This is the floor of a drone's hub; we need 100 a year. Datum: hub centre, x right as seen from the front, y rearward.

- M4 posts: (±184.9, ±127), (±184.9, ±83), (±152.9, ±105), (±110, ±185), (±58, −138), (±58, −178). The first twelve also hold the sockets of the four landing legs, under the plate.
- M5 tank hangers: (±120, ±120).
- M3 electronics: (0, ±65), (±65, 0), (±44, −135), (±44, −181), (±33, −104).
- Cable bushes for 16 mm holes: (±84, −160).
- On each diagonal, 8 mm thick tube clamps at 130 and 243 mm: M4 at 19.5 mm either side, a 3 mm dowel 11 mm to the clockwise side. One more M4 on the diagonal at 130.
- Four 1.52 mm side panels, 189 mm out, stand on 16 mm tabs at ±45.

The roof plate lies 46 mm above. Each diagonal brings 107 N m of upward bending, shared by the two plates. Seed and rotor wash strike from below; electronics sit above.

The plate works as the tension side of a box. 107 N m over about 48 mm between plate centres is 2.2 kN; even on a strip 40 mm wide, 1.9 mm sheet sees only 29 MPa. I use 7075-T6, laser cut, since every feature goes straight through and the part stays flat.

The outline is a 390 mm square, which leaves about 10 mm from the outer posts' centres to the edge. Its corners are cut to 502 mm across, just beyond the outer clamps, because metal further out would carry nothing. Corners have 6 mm radii.

There are no lightening windows: they would let seed and spray reach the boards. Screw holes have normal clearance, 4.5 mm for M4. Dowel holes are 3.2 mm, as in the roof plate, which must drop over all eight clamps at once. Panel slots are 0.3 mm larger than the tabs each way.

The part in build123d (millimetres):

```python
"""Lower plate. It has no windows, so that it shields the boards from the seed and spray that strike from below."""

import math
from build123d import *

def sin(angle):
    return math.sin(math.radians(angle))


def cos(angle):
    return math.cos(math.radians(angle))


def corners(x, y):
    return [(x, y), (-x, y), (-x, -y), (x, -y)]


CLEAR = {2.5: 2.9, 3: 3.4, 4: 4.5, 5: 5.5}
SHEET_T, PLATE_T = 1.52, 1.9
ARM_Z = 460
HUB_W, HUB_DIAGONAL, HUB_GAP = 390, 502, 46
FLOOR_Z = ARM_Z - HUB_GAP / 2
BELLY_Z = FLOOR_Z - PLATE_T
CLAMP_SCREW_Y = 19.5
DOWEL_Y = -11
DOWEL_CUT = 3.2
HUB_CLAMPS = (130, 243)  # along each diagonal, from the hub's centre
PANEL_AT = 189
TAB_W = 16
TAB_X = 45
TAB_PLAY = 0.3
END_POST = (110, 185)
GROMMET, GROMMET_AT = (16, 12, 21, 2), (84, -160)  # hole, bore, flange and its thickness
HATCH_POST = (58, 20)
BOARD_POST = 10
BOARD_Z = FLOOR_Z + BOARD_POST
PDB_HOLE = 46
PAYLOAD_HOLE = (44, 23)
PAYLOAD_AT = (0, -158)
REGULATOR_HOLES = 66
REGULATOR_AT = (0, -104)
SKID_X = 255
SKID_Z = 16
LEG_Y = 105
SPLAY = 9.5
LEG_L = (BELLY_Z - SKID_Z) / cos(SPLAY)  # from the skid's axis to the hub
LEG_X = SKID_X - LEG_L * sin(SPLAY)
LEG_SCREWS = [(0, 22), (0, -22), (-32, 0)]
HANGER_AT = 120
LEG_POSTS = [(side * (LEG_X + x), side * (at + y)) for side in (1, -1) for at in (-LEG_Y, LEG_Y) for x, y in LEG_SCREWS]
HATCH_POSTS = [(PAYLOAD_AT[0] + x, PAYLOAD_AT[1] + y) for x, y in corners(*HATCH_POST)]
POSTS = LEG_POSTS + corners(*END_POST) + HATCH_POSTS
PDB = Rot(0, 0, 45) * Pos(0, 0, BOARD_Z)
BOARD_POSTS = [tuple((PDB * Pos(x, y)).position)[:2] for x, y in corners(PDB_HOLE, PDB_HOLE)] + [(PAYLOAD_AT[0] + x, PAYLOAD_AT[1] + y) for x, y in corners(*PAYLOAD_HOLE)]
REGULATOR_SCREWS = [(REGULATOR_AT[0] + side * REGULATOR_HOLES / 2, REGULATOR_AT[1]) for side in (1, -1)]
HANGERS = corners(HANGER_AT, HANGER_AT)
GROMMETS = [(side * GROMMET_AT[0], GROMMET_AT[1]) for side in (1, -1)]


def hub_plate():
    """What both plates have: the outline, the panels' slots, and holes for clamps and posts."""
    with BuildSketch(mode=Mode.PRIVATE) as plate:
        Rectangle(HUB_W, HUB_W)
        Rectangle(HUB_DIAGONAL, HUB_DIAGONAL, rotation=45, mode=Mode.INTERSECT)
        fillet(plate.vertices(), 6)
        with PolarLocations(PANEL_AT, 4), Locations((0, TAB_X), (0, -TAB_X)):
            Rectangle(SHEET_T + TAB_PLAY, TAB_W + TAB_PLAY, mode=Mode.SUBTRACT)
        with PolarLocations(0, 4, 45), Locations(*[(s, side * CLAMP_SCREW_Y) for s in HUB_CLAMPS for side in (1, -1)], (HUB_CLAMPS[0], 0)):
            Circle(CLEAR[4] / 2, mode=Mode.SUBTRACT)
        with PolarLocations(0, 4, 45), Locations(*[(s, DOWEL_Y) for s in HUB_CLAMPS]):
            Circle(DOWEL_CUT / 2, mode=Mode.SUBTRACT)
        with Locations(*POSTS):
            Circle(CLEAR[4] / 2, mode=Mode.SUBTRACT)
    return plate.sketch


with BuildPart() as plate:
    with BuildSketch():
        add(hub_plate())
        with Locations(*HANGERS):
            Circle(CLEAR[5] / 2, mode=Mode.SUBTRACT)
        with Locations(*BOARD_POSTS, *REGULATOR_SCREWS):
            Circle(CLEAR[3] / 2, mode=Mode.SUBTRACT)
        with Locations(*GROMMETS):
            Circle(GROMMET[0] / 2, mode=Mode.SUBTRACT)
    extrude(amount=PLATE_T)

result = plate.part
```
